When a robot's turntable comes to its zero position, a photoelectric switch must see an edge arrive, and this part provides that edge; 1,000 a year. From the turntable's axis and its underside, the switch's lens is at x = 200, y = 54 mm and its beam runs outward at 25° to x, 18 mm below the underside, seeing anything up to 90 mm away; the flat steel underside reaches to x = 295 mm. With the table lowered the deck comes up to 26 mm below the underside, and someone's finger may be lying on it as the vane goes by.

The vane has to hang below the beam yet pass close over a deck where a finger may lie. A metal blade would trap it, so this is a soft EPDM lip that folds away.

The blade is 2 thick and hangs 22 down. That covers the beam by 4 and clears the deck by 4. It stands at x = 256 to 258, about 62 from the lens along the beam and well inside the switch's 90. Its end at y = 78 lies some 2 mm before the beam at zero, so the switch has just changed over there.

A foot 16 wide and 1 thick gives 104 x 16 of area for bonding to the steel. The section is the same all along, so it is extruded and simply cut to 104, with no mould for each piece.

The model, in build123d:

```python
"""Index vane. Hangs under the plate and passes the zero switch. It is a soft lip, which folds away from a finger that lies on the deck."""

import math
from build123d import *

VANE_X, VANE_Y, VANE_DROP = 258, (78, 182), 22
VANE_T, VANE_FOOT = 2, (16, 1)  # its blade, and the foot by which it is bonded under the plate


def figure(points, plane=Plane.XY, radius=0, inset=0):
    """A polygon with round corners, drawn smaller by inset."""
    turn = math.copysign(1, sum(a[0] * b[1] - a[1] * b[0] for a, b in zip(points, points[1:] + points[:1])))
    corners = []
    for before, at, after in zip(points[-1:] + points, points, points[1:] + points[:1]):
        u, v = (Vector(at) - Vector(before)).normalized(), (Vector(after) - Vector(at)).normalized()
        corners.append((Vector(at) + Vector(-u.Y - v.Y, u.X + v.X) * (turn * inset / (1 + u.dot(v))), turn * u.cross(v).Z))
    with BuildSketch(plane) as sketch:
        Polygon(*[(p.X, p.Y) for p, _ in corners[:: int(turn)]], align=None)
        for p, bend in corners if radius else []:
            fillet(sketch.vertices().sort_by_distance(p)[0], radius - math.copysign(inset, bend))
    return sketch.sketch


def facing(y):
    """The plane across the robot at y, seen from the front."""
    return Plane.XZ.offset(-y)


def vane_section():
    """Seen along y, with z = 0 on the plate's underside."""
    inner, (wide, thick) = VANE_X - VANE_T, VANE_FOOT
    return [(inner, 0), (inner, -VANE_DROP), (VANE_X, -VANE_DROP), (VANE_X, -thick), (inner + wide, -thick), (inner + wide, 0)]


with BuildPart() as body:
    extrude(figure(vane_section(), facing(VANE_Y[0])), amount=VANE_Y[1] - VANE_Y[0], dir=(0, 1, 0))

result = body.part
```
